This stand lifts the fixed plate of a film bending tester to the level of its moving table, 58 mm above the base, and holds the switch that senses the smallest gap. From the middle of its back edge at the foot, the base offers M5 screws at x 19, y -55, 0 and 55, reaching 9.5 mm up, and 4 mm pins 4 high at x 19, y ±40; on top, a backing block covers x 0 to 18, with M4 screws at x 8, y -65, 0 and 65, reaching 9.5 mm down, and, 5 deep for 4 mm pins, a close hole at x 8, y 45 and a slot along y at x 8, y -45, and the plate's foot covers x 18 to 38, both 150 wide. The switch, M5 x 0.5 and 18 long, points along +x at y 30, z 53, its nose 4 mm past the plate's face, and its 2 mm lead ends at an M10 x 0.75 socket, 15 deep with its contacts, in the +y end. A stalled motor pushes the plate back with 850 N at z 68. Make twenty a year for indoor use.

The neighbours give the outline, 38 x 150 x 58, and I mill it as a solid 6061-T6 block. At stall it tips about its back edge: 850 N x 68 mm / 19 mm is 3.0 kN, or 1.0 kN on each of the three M5 screws. Their threads are 11 deep.

One base pin enters a close hole. The other enters a slot along y, which takes up the error in their spacing while both still fix the stand in x. The top pins are pressed 6 deep.

The switch's lead needs room to turn, so a pocket 18 x 48 and 15 deep is cut from above. The block and the plate's foot cover it. It leaves a 7 mm wall for the switch's thread and 5 mm for the socket's, and both holes break straight into it. The outside is black anodised.

CAD program (build123d, mm):

```python
"""Riser."""

import math
from build123d import *

UP = (0, 0, 1)
DOWN = (0, 0, -1)
RIGHT = (1, 0, 0)
FAR = (0, 1, 0)
ON_FACE = (Align.CENTER, Align.CENTER, Align.MIN)
UNDER_FACE = (Align.CENTER, Align.CENTER, Align.MAX)
PITCH = {3: 0.5, 4: 0.7, 5: 0.8}
CORE = {3: 2.5, 4: 3.3, 5: 4.2}
RUN_OUT = 2  # pitches of drilled hole under a blind thread
POINT_ANGLE = 118
DOWEL_DEEP = 6.5
DOWEL_PRESS = 3.98  # reamed: 0.01 to 0.03 tight on an m6 pin
DOWEL_SLIP, DOWEL_SLOT_L, DOWEL_ROOM = 4.04, 6, 5  # the loose part's hole and slot
DOWEL_CORE, DOWEL_CORE_PAST = 3.8, 1
EDGE = 0.5  # chamfer of the four upright edges
LEAD_IN = 0.3
JAW_W = 150
RISER_L, RISER_H = 38, 58
RISER_SCREWS = [(RISER_L / 2, y, 0) for y in (-55, 0, 55)]
RISER_TAP_DEEP = 11
RISER_DOWELS = [(RISER_L / 2, y, 0) for y in (-40, 40)]
LEDGE_SCREW_X = 8
LEDGE_SCREW_Y = (-65, 0, 65)
LEDGE_TAP_DEEP = 11
LEDGE_TAPS = [(LEDGE_SCREW_X, y, RISER_H) for y in LEDGE_SCREW_Y]
LEDGE_DOWELS = [(LEDGE_SCREW_X, y, RISER_H) for y in (-45, 45)]
SWITCH_D = 5
SWITCH_TAP = (RISER_L, 30, 53)
WIRE_X, WIRE_Y, WIRE_DEEP, WIRE_R = (13, 31), (22, 70), 15, 3.5  # the pocket for its lead, under ledge and bending plate
SOCKET_TAP = (sum(WIRE_X) / 2, JAW_W / 2, 50)
SOCKET_D = 10


def on(points, way):
    return [Plane(p, z_dir=way).location for p in points]


def drilled(points, way, d, deep):
    with Locations(*on(points, way)):
        Cylinder(d / 2, deep, align=UNDER_FACE, mode=Mode.SUBTRACT)


def point_length(d):
    return d / 2 / math.tan(math.radians(POINT_ANGLE / 2))


def blind_drilled(points, way, d, deep):
    drilled(points, way, d, deep)
    with Locations(*[place * Pos(Z=-deep) for place in on(points, way)]):
        Cone(0, d / 2, point_length(d), align=UNDER_FACE, mode=Mode.SUBTRACT)


def tapped(points, way, size, deep):
    drilled(points, way, size, deep)
    blind_drilled(points, way, CORE[size], deep + RUN_OUT * PITCH[size])


def seat(points, way, d, deep):
    """A fitted bore with its lead-in."""
    drilled(points, way, d, deep)
    with Locations(*on(points, way)):
        Cone(d / 2, d / 2 + LEAD_IN, LEAD_IN, align=UNDER_FACE, mode=Mode.SUBTRACT)


def blind_reamed(points, way, d, deep):
    seat(points, way, d, deep)
    blind_drilled(points, way, DOWEL_CORE, deep + DOWEL_CORE_PAST)


def dowel_hole_and_slot(hole, slot, angle):
    """In an underside: a hole for one dowel, and for the other a slot that points at it."""
    blind_reamed([hole], DOWN, DOWEL_SLIP, DOWEL_ROOM)
    with BuildSketch(Plane.XY) as outline:
        with Locations(slot[:2]):
            SlotOverall(DOWEL_SLOT_L, DOWEL_SLIP, rotation=angle)
    extrude(outline.sketch, amount=DOWEL_ROOM, mode=Mode.SUBTRACT)


def block(x0, x1, width, z0, z1, y=0, mode=Mode.ADD):
    with Locations(((x0 + x1) / 2, y, z0)):
        Box(x1 - x0, width, z1 - z0, align=ON_FACE, mode=mode)


with BuildPart() as riser:
    block(0, RISER_L, JAW_W, 0, RISER_H)
    chamfer(riser.edges().filter_by(Axis.Z), EDGE)
    tapped(RISER_SCREWS, DOWN, 5, RISER_TAP_DEEP)
    dowel_hole_and_slot(RISER_DOWELS[0], RISER_DOWELS[1], 90)
    tapped(LEDGE_TAPS, UP, 4, LEDGE_TAP_DEEP)
    blind_reamed(LEDGE_DOWELS, UP, DOWEL_PRESS, DOWEL_DEEP)
    with BuildSketch(Plane.XY.offset(RISER_H)):
        with Locations((WIRE_X[0], WIRE_Y[0])):
            RectangleRounded(WIRE_X[1] - WIRE_X[0], WIRE_Y[1] - WIRE_Y[0], WIRE_R, align=Align.MIN)
    extrude(amount=-WIRE_DEEP, mode=Mode.SUBTRACT)
    drilled([SWITCH_TAP], RIGHT, SWITCH_D, RISER_L - WIRE_X[1])
    drilled([SOCKET_TAP], FAR, SOCKET_D, JAW_W / 2 - WIRE_Y[1])

result = riser.part
```
